The drone's spray tank is moulded in HDPE without threads, and its filler needs one. Design the threaded ring that is fixed on the neck for good, 300 a year.

The neck's top is flat out to a diameter of 108 mm, where its edge rounds off, and has an 84 mm hole. Heights run from that face. The screw cap has an M110 x 3 thread in a skirt 14 mm deep. Inside its roof a foam gasket, 94 mm in the bore and 3 mm thick, has to be pressed by 0.9 mm all round, with about 150 N.

A lift-out strainer hangs in the opening. Its basket is 75 mm across and its flange 81 mm, 2 mm thick; the flange must not hold the gasket off. The joint with the neck must stay tight against farm chemicals, and against the tank flexing under 30 L of liquid.

Hardly any glue holds on HDPE, but HDPE welds to itself. The ring is therefore made of the tank's own material and spin-welded on, which suits a round part. At 300 a year it is turned, thread included; a mould wouldn't pay.

A spigot, 83.5 mm across and 6 mm deep, centres the ring in the neck while it spins. The flat underside bears on the neck from the hole's edge out to 108 mm, which gives the weld its width.

That leaves the spigot 0.25 mm of play all round in the 84 mm hole. At the full 84 mm it would bind, or melt at its side before the underside meets the neck.

The ring stands 13 mm high, all of it thread. With the gasket pressed to 2.1 mm, the cap's skirt ends 1.1 mm above the neck, so the gasket stops the cap and not the tank.

The bore is 76 mm for the basket. A recess 82 mm across and 2 mm deep sinks the strainer's flange flush, and leaves a flat top for the gasket outside it.

The model, in CadQuery:

```python
"""Filler ring. Spin-welded on the neck; the mould has no thread."""

import cadquery as cq

NECK_HOLE = 84
FILLER_D = 110
FILLER_H = 13
FILLER_BORE = 76
FILLER_SPIGOT = 6
SPIGOT_D = NECK_HOLE - 0.5  # free to spin in the neck's hole

STRAINER_D, STRAINER_T = 82, 2
FILLER_OUTSIDE = [(FILLER_D / 2 - 2, FILLER_H), (FILLER_D / 2, FILLER_H - 2), (FILLER_D / 2, 0), (SPIGOT_D / 2, 0),
                  (SPIGOT_D / 2, 1 - FILLER_SPIGOT), (SPIGOT_D / 2 - 1, -FILLER_SPIGOT)]
FILLER_INSIDE = [(STRAINER_D / 2, FILLER_H), (STRAINER_D / 2, FILLER_H - STRAINER_T), (FILLER_BORE / 2, FILLER_H - STRAINER_T), (FILLER_BORE / 2, -FILLER_SPIGOT)]

ring = (
    cq.Workplane("XZ")
    .polyline(FILLER_OUTSIDE + FILLER_INSIDE[::-1])
    .close()
    .revolve(360, (0, 0, 0), (0, 1, 0))
)

result = ring
```
